A service hatch on top of a motor gives access to the brake's plug. It needs a cover.

- The hatch is 24 square with corners of radius 4.5, in a flat seat. All positions are from its centre.
- Four M3 threads lie at the corners of a 32 square.
- A flat rubber gasket, 0.8 thick when clamped, seals the joint to IP67.
- The flat surface runs on forward to the foot of a pedestal, which begins at 33.5. The seat ends 21 behind the centre.
- A plug pair, 12 long and 4 wide, is stuck to the underside and comes out with the cover.
- The plug carries 90 V DC and the gasket insulates the cover, so the four screws must earth it to the housing, through bare seats.
- It is opened only for service, with a hex key. Oil mist and splashes outside.
- 4,000 a year.

The cover has no shape in depth, so it is laser cut from 1.5 mm DC01 sheet and painted. A circle of 7 round each screw hole is masked on the top and stays bare, so that the screws earth the cover. A casting would need a tool and give nothing more.

The main part is 42 square. That leaves 9 mm of gasket width all round the 24 hatch, with the screws within it: their 3.4 holes stay 2.3 clear of the hatch's sides and 3.3 from the outer edge. With screws only 32 apart, 1.5 mm of steel is meant to press the gasket evenly without a stiffening rim.

A tongue 28 wide runs forward to 33, which is 0.5 short of the pedestal. All corners are rounded by 2.

The underside is flat and free over the hatch, so the plug pair has a clean place to stick.

The part in CadQuery (millimetres):

```python
"""Lid."""

import cadquery as cq

LID = 42
LID_AT = 197
LID_T = 1.5
LID_SCREWS = 32
TONGUE_W = 28
POWER_AT = 139
PEDESTAL_FOOT = 49
CLEARANCE = {3: 3.4, 4: 4.5, 5: 5.5}

LID_TONGUE = LID_AT - POWER_AT - PEDESTAL_FOOT / 2 - 0.5

tongue = cq.Workplane("XY").box(LID_TONGUE, TONGUE_W, LID_T, centered=(False, True, False))

lid = (
    cq.Workplane("XY")
    .box(LID, LID, LID_T, centered=(True, True, False))
    .union(tongue)
    .edges("|Z")
    .fillet(2)
    .faces(">Z")
    .workplane(origin=(0, 0, LID_T))
    .rect(LID_SCREWS, LID_SCREWS, forConstruction=True)
    .vertices()
    .hole(CLEARANCE[3])
)

result = lid
```
